Each of four rows of 24 pivoting vanes on a compressor casing is turned by a ring in two halves, and this half, the same for all rows, also takes the drive. It turns up to 1.8° each way in a track 218 mm across its floor and 10.2 mm wide, centred 14 mm behind the vane pivots; twelve 3 mm pins, 15° apart and symmetrical about the drive, reach in to 111.2 mm radius from levers at 115.2 mm, and shift up to 0.48 mm forward as they swing. A round finger end of 10 mm, 18 to 27 mm from a pivot at 158 mm radius, swings 9° each way and presses with 420 N at actuator stall, or 2,100 if one row alone jams; the other half meets this one on the diameter with M4 threads at 121.5 mm radius, and 96 are needed a year for outdoor use.

One fork has to serve four finger lengths. The finger ends work between 131 and 140 mm radius, so the slot runs from 124 to 143 mm, which leaves 2 mm under the longest finger. It is 10.2 mm wide, which leaves the finger 0.1 mm on each side.

The half ring is milled from 17-4PH in condition H1025, which needs no paint that would wear off in the track. It is 10 mm wide and reaches from 109.1 to 114.5 mm radius, 0.7 mm under the levers. An ear at each end takes an M4 screw.

The pins need play along the engine but little round it. Their slots are therefore 4.4 × 3.3 mm, and set 0.25 mm forward, in the middle of the pins' travel.

The fork is loaded hardest on the shortest finger. Straight prongs 3.9 mm thick, with the slot's floor at 120 mm radius, would bend at stall with 420 × 16 / (10 × 3.9² / 6) = 265 MPa, and with 1,325 MPa if one row jams alone. Annealed 304 yields at about 210, and 17-4PH in condition H1025 at about 1,000. So the half ring is of 17-4PH, the floor lies at 124 mm, and the prongs are 5.5 mm thick. They widen at 118 mm radius, just above the levers, which end at 117.2, and still let a lever be fitted past them wherever the ring stands. A row that jams alone bends them with 2,100 × 12 / (10 × 5.5² / 6) = 500 MPa.

The part in FreeCAD (millimetres):

```python
"""Forked vane ring, of 17-4PH in condition H1025. Half of an actuating ring; a finger of the crank works in the fork."""

import FreeCAD as App
import Part
from FreeCAD import Vector

CLEAR = {4: 4.5, 5: 5.5, 6: 6.6, 8: 9, 10: 11, 12: 13.5}
CASING_R = 111
VANES = 24
VANE_CLOCKS = [(k + 0.5) * 360 / VANES - 90 for k in range(VANES)]
TRACK_R = 109
RING_WIDTH, RING_R, RING_LUG, RING_SCREW_R = 10, 114.5, 9, 121.5
FINGER_D = 10
NEAR, FAR = -1, 1


def block(xs, ys, zs):
    """A box between two values on each axis."""
    low, size = [min(v) for v in (xs, ys, zs)], [abs(v[1] - v[0]) for v in (xs, ys, zs)]
    return Part.makeBox(*size, Vector(*low))


def rolled_strip(x0, x1, r0, r1, angle):
    """Part of a rolled shell, with its middle at the top."""
    points = [Vector(x, r, 0) for x, r in ((x0, r0), (x1, r0), (x1, r1), (x0, r1), (x0, r0))]
    face = Part.Face(Part.makePolygon(points))
    face.rotate(Vector(0, 0, 0), Vector(1, 0, 0), 90 - angle / 2)
    return face.revolve(Vector(0, 0, 0), Vector(1, 0, 0), angle)


def slot_face(length, width, centre):
    """A slot along X with round ends; the length is overall."""
    r = width / 2
    a = length / 2 - r
    p = [centre + Vector(x, y, 0) for x, y in ((-a, -r), (a, -r), (a + r, 0), (a, r), (-a, r), (-a - r, 0))]
    edges = [
        Part.LineSegment(p[0], p[1]).toShape(),
        Part.Arc(p[1], p[2], p[3]).toShape(),
        Part.LineSegment(p[3], p[4]).toShape(),
        Part.Arc(p[4], p[5], p[0]).toShape(),
    ]
    return Part.Face(Part.Wire(edges))


RING_BORE_R, RING_EAR_R, FORK_FLOOR_R, FORK_TIP_R, FORK_GAP, FORK_CORNER = TRACK_R + 0.1, RING_SCREW_R + 4, 124, 143, FINGER_D + 0.2, 4
PRONG, PRONG_FOOT_R = 5.5, 118  # thickness of the prongs, and the radius above the levers where they widen
RING_SLOT = (4.4, 3.3)

half = RING_WIDTH / 2
strip = rolled_strip(-half, half, RING_BORE_R, RING_R, 180)
ears = [block((-half, half), (side * CASING_R, side * RING_EAR_R), (0, RING_LUG)) for side in (NEAR, FAR)]

# fork, with the corners of its floor rounded
gap = block((-half, half), (-FORK_GAP / 2, FORK_GAP / 2), (FORK_FLOOR_R, FORK_TIP_R))
corners = [e for e in gap.Edges
           if abs(e.CenterOfMass.x) < 0.01 and abs(e.CenterOfMass.z - FORK_FLOOR_R) < 0.01]
gap = gap.makeFillet(FORK_CORNER, corners)
prong_y = FORK_GAP / 2 + PRONG
fork = [block((-half, half), (-RING_LUG, RING_LUG), (CASING_R, PRONG_FOOT_R)),
        block((-half, half), (-prong_y, prong_y), (PRONG_FOOT_R, FORK_TIP_R)).cut(gap)]

half_ring = strip.multiFuse(ears + fork).removeSplitter()

# vane slots
slot = slot_face(*RING_SLOT, Vector(-0.25, 0, RING_R)).extrude(Vector(0, 0, -6))
cuts = [slot.rotated(Vector(0, 0, 0), Vector(1, 0, 0), a) for a in VANE_CLOCKS[:VANES // 2]]

# screw holes in the ears
cuts += [Part.makeCylinder(CLEAR[4] / 2, RING_LUG, Vector(0, side * RING_SCREW_R, 0)) for side in (NEAR, FAR)]

result = half_ring.cut(cuts)
Part.show(result)
```
